One shaft closes all four fingers of a prosthetic hand. From its middle outwards, both ways alike, it carries a gear hub to 5.3 mm, a crank to 8.3 mm, a needle bearing of 6 mm bore from 16 to 24 mm, and an outer crank from 24.3 to 27.3 mm, which must be kept on. Hub and inner cranks have 8.02 mm bores with a flat 3.02 mm from the axis; outer cranks have 6.02 mm bores with a flat at 2.02 mm. At one end a position sensor from 32 to 34.2 mm has a 4 mm bore, flat at 1.5 mm. The shaft goes in sideways through the bearings' 10 mm seats. It turns 90 degrees at up to 3.3 N m, 7 N m in a fall, possibly all through one outer crank, whose link then pulls with 1,400 N, 28.5 mm out. 200 a year.

Needles run straight on the journals, so they must be hard and round, while the core has to take knocks. Case-hardening steel suits both: turned, flats milled, hardened, then ground.

The middle is 8 mm, which still passes the 10 mm seats, and steps to 6 mm at 8.3 mm. Flats 1 mm deep drive hub and cranks. They stop short of the bearings, so the journals stay round.

In a fall one link may pull with 1,400 N, 8.5 mm outside the bearing's middle. Over 21.2 mm³ that bends the journal at 561 MPa, with 165 MPa of torsion. Together they come to about 630 MPa at the hardened skin. The core inside sees less, but yields at about 600, so a fall test has to confirm it.

Grooves of 5.7 mm at 30.3 mm take circlips, with room for a spacer against each outer crank. A flatted 3.96 mm stub, 3 mm long, turns the sensor.

CAD program (CadQuery, mm):

```python
"""Cross shaft."""

import cadquery as cq

SHAFT_D = 6
SHAFT_MIDDLE_D = 8
FLAT_DEPTH = 1
CRANK_T = 3
LINK_T = 2
LINK_SIDE = 0.2
SHORT_SPACER = 2.8
STACK_PLAY = 0.2
CLIP_GROOVE_D = 5.7
CLIP_GROOVE_W = 0.8
POT_SHAFT_D = 4
POT_FLAT = 1.5
FINGER_PITCH = 19
FINGER_Y = [FINGER_PITCH * (k - 1.5) for k in range(4)]
WHEEL_HALF = FINGER_Y[2] - LINK_T / 2 - LINK_SIDE - CRANK_T
SHAFT_STEP = WHEEL_HALF + CRANK_T
OUTER_CRANK = WHEEL_HALF + FINGER_PITCH
CLIP_Y = OUTER_CRANK + CRANK_T + SHORT_SPACER + STACK_PLAY
SHAFT_HALF, SHAFT_STUB, SHAFT_STUB_D = CLIP_Y + 1.5, 3, POT_SHAFT_D - 0.04


def block(x0, x1, y0, y1, z0, z1):
    return cq.Workplane("XY").box(x1 - x0, y1 - y0, z1 - z0, centered=False).translate((x0, y0, z0))


def turned(*points):
    """A solid of revolution about z through (radius, z) points."""
    return cq.Workplane("XZ").polyline(points).close().revolve(360, (0, 0, 0), (0, 1, 0))


r, middle, stub, groove = SHAFT_D / 2, SHAFT_MIDDLE_D / 2, SHAFT_STUB_D / 2, CLIP_GROOVE_D / 2
half = [(middle, SHAFT_STEP - 0.3), (middle - 0.3, SHAFT_STEP), (r, SHAFT_STEP), (r, CLIP_Y), (groove, CLIP_Y), (groove, CLIP_Y + CLIP_GROOVE_W), (r, CLIP_Y + CLIP_GROOVE_W),
        (r, SHAFT_HALF - 0.3), (r - 0.3, SHAFT_HALF)]
shaft = (
    turned(*half, (0, SHAFT_HALF), (0, -SHAFT_HALF - SHAFT_STUB), (stub, -SHAFT_HALF - SHAFT_STUB), (stub, -SHAFT_HALF), *[(x, -z) for x, z in half[::-1]])
    .cut(block(middle - FLAT_DEPTH, middle, -middle, middle, -SHAFT_STEP, SHAFT_STEP))  # the journals stay round
    .cut(block(r - FLAT_DEPTH, r, -r, r, -SHAFT_HALF, -OUTER_CRANK))
    .cut(block(r - FLAT_DEPTH, r, -r, r, OUTER_CRANK, SHAFT_HALF))
    .cut(block(POT_FLAT, r, -r, r, -SHAFT_HALF - SHAFT_STUB, -SHAFT_HALF))
)

result = shaft
```
